Cables and clean air rise through a painting robot's swivel in an upright steel duct, a hollow section of 160 × 120 mm with 5 mm walls and 10 mm outer corners. Each end of the duct needs a flange that presses a 2 mm rubber gasket down to 1.5 mm, at the bottom against a milled floor and at the top against a lid, with four M6 screws at 186 × 104 mm about the duct's centre. Air inside stands at up to 10 mbar above the solvent-laden booth, cables are drawn through the full opening, and 600 flanges a year are needed.

Ten millibar pushes on the 150 × 110 mm opening with only 17 N, so the flange is there to keep the gasket evenly pressed. It is 8 mm plate in S235, laser-cut and welded to the end of the duct, whose walls stiffen it between the screws.

The opening copies the duct's inside, 150 × 110 mm with 5 mm corners, so no step catches a cable. Outside it measures 210 × 136 mm. That leaves 8 mm beyond the duct's long sides, enough for a fillet weld, and 25 mm at the ends for the screws. Their centres are 13 mm from the duct's wall, so heads and nuts clear the weld. The gasket gets a face 13 mm wide along the sides and 30 mm at the ends.

The 6.6 mm holes are cut with the outline. One pattern serves top and bottom, so there is no wrong end to weld.

The part in FreeCAD (millimetres):

```python
"""Duct flange."""

import FreeCAD as App
import Part
from FreeCAD import Vector


def corners(a, b, centre=(0, 0)):
    return [(centre[0] + i * a, centre[1] + j * b) for i, j in ((1, 1), (-1, 1), (-1, -1), (1, -1))]


PLATE_T = 8
DUCT_HALF = (80, 60)
DUCT_WALL = 5
DUCT_R = 10
DUCT_FLANGE = (105, 68)
DUCT_SCREWS = corners(93, 52)


def prism(points, start, end, r):
    """An upright prism whose vertical edges are rounded by r."""
    outline = [Vector(x, y, start) for x, y in points]
    body = Part.Face(Part.makePolygon(outline + outline[:1])).extrude(Vector(0, 0, end - start))
    upright = [e for e in body.Edges if e.BoundBox.ZLength > (end - start) / 2]
    return body.makeFillet(r, upright)


def drilled(body, at, d, level, depth):
    """The body with holes drilled down from level."""
    return body.cut([Part.makeCylinder(d / 2, depth, Vector(x, y, level - depth)) for x, y in at])


t = PLATE_T
hollow = True

plate = prism(corners(*DUCT_FLANGE), 0, t, 10)
plate = drilled(plate, DUCT_SCREWS, 6.6, t, t)
if hollow:
    plate = plate.cut(prism(corners(*(half - DUCT_WALL for half in DUCT_HALF)), 0, t, DUCT_R - DUCT_WALL))
else:
    plate = drilled(plate, [(0, 0)], 32, t, t)  # M32 x 1.5

result = plate
Part.show(result)
```
